- Toothed segment through which a gear motor swings a glass-lifting head about a 50 mm kingpin.
- Datum: kingpin axis.
- Pinion: 17 teeth, module 4, 20°, teeth 50 mm long, 166 mm away.
- The segment is fixed between two round-ended plates of 107 mm radius, each 20 mm thick and 53.8 mm apart. It rests on the lower one, which takes its screws and dowels; the upper one has a 20 mm hole over each screw, in which the head stands.
- Swing: ±47° between hard stops.
- Torque: 2.95 kN m rated, 3.69 peak, either way, often held for minutes.
- Grease, rain and dust.
- 200 a year.

A centre distance of 166 mm with a 17-tooth pinion fixes a 66-tooth wheel. Only part of it is ever used, so the blank is cut as a sector, 57.3° either side of its middle. That is nearly two tooth pitches beyond each stop.

Peak torque puts 3,690 / 0.132 = 28 kN on the teeth. Over a 50 mm face, with a form factor of 0.42, root bending is about 333 MPa. That asks for 42CrMo4 with induction-hardened teeth. The blank is plasma cut and the teeth are hobbed. The 50 mm thickness leaves 3.8 mm under the upper plate.

Two 16 mm dowel holes at 66 mm radius take the teeth's force. With the pinion near one end of the sector, one dowel carries up to about 48 kN, or 240 MPa in shear, before the screws' friction is counted. Three holes for M12 screws, at 78 mm radius, clamp the sector down. The 52 mm bore clears the kingpin, so the dowels alone locate the teeth.

The model, in CadQuery:

```python
"""Swing sector."""

from math import acos, cos, degrees, pi, radians, sin, tan
import cadquery as cq

CLEAR = {3: 3.4, 4: 4.5, 5: 5.5, 6: 6.6, 8: 9, 10: 11, 12: 13.5, 16: 17.5}
MODULE, TEETH, WIDTH = 4, 66, 50
BACKLASH = 0.2
SECTOR_BORE = 52
SECTOR_HALF = 360 * 10.5 / TEETH
SECTOR_SCREWS = (78, (-26, 0, 26))
SECTOR_DOWELS = (66, (-45, 45))
DOWEL_D = 16
HUB_R = 42
SHOULDER_R = 110


def polar(r, angle):
    return r * cos(radians(angle)), r * sin(radians(angle))


def on_sector(pattern):
    return [polar(pattern[0], angle) for angle in pattern[1]]


def sector_profile():
    """The toothed sector, anticlockwise: involute teeth, 20 degrees, with a tooth on +X."""
    pitch_r = MODULE * TEETH / 2
    base_r, root_r, tip_r = pitch_r * cos(radians(20)), pitch_r - 1.25 * MODULE, pitch_r + MODULE

    def involute(r):
        return tan(acos(base_r / r)) - acos(base_r / r)

    def half(r):
        return degrees((pi * MODULE / 2 - BACKLASH) / (2 * pitch_r) + involute(pitch_r) - involute(r))

    radii = [root_r + (tip_r - root_r) * k / 5 for k in range(6)]
    foot, step = half(root_r), 360 / TEETH

    profile = cq.Workplane("XY").moveTo(*polar(SHOULDER_R, -SECTOR_HALF)).lineTo(*polar(root_r, -SECTOR_HALF))
    root_start = -SECTOR_HALF
    for k in range(-10, 11):
        mid = k * step
        rising = [polar(r, mid - half(r)) for r in radii]
        falling = [polar(r, mid + half(r)) for r in reversed(radii)]
        profile = (
            profile.threePointArc(polar(root_r, (root_start + mid - foot) / 2), rising[0])
            .spline(rising[1:], includeCurrent=True)
            .threePointArc(polar(tip_r, mid), falling[0])
            .spline(falling[1:], includeCurrent=True)
        )
        root_start = mid + foot

    # straight flanks run tangent into the round hub
    tangent = SECTOR_HALF + degrees(acos(HUB_R / SHOULDER_R))
    return (
        profile.threePointArc(polar(root_r, (root_start + SECTOR_HALF) / 2), polar(root_r, SECTOR_HALF))
        .lineTo(*polar(SHOULDER_R, SECTOR_HALF))
        .lineTo(*polar(HUB_R, tangent))
        .threePointArc((-HUB_R, 0), polar(HUB_R, -tangent))
        .close()
    )


result = (
    sector_profile()
    .pushPoints([(0, 0)])
    .circle(SECTOR_BORE / 2)
    .pushPoints(on_sector(SECTOR_SCREWS))
    .circle(CLEAR[12] / 2)
    .pushPoints(on_sector(SECTOR_DOWELS))
    .circle(DOWEL_D / 2)
    .extrude(WIDTH)
)
```
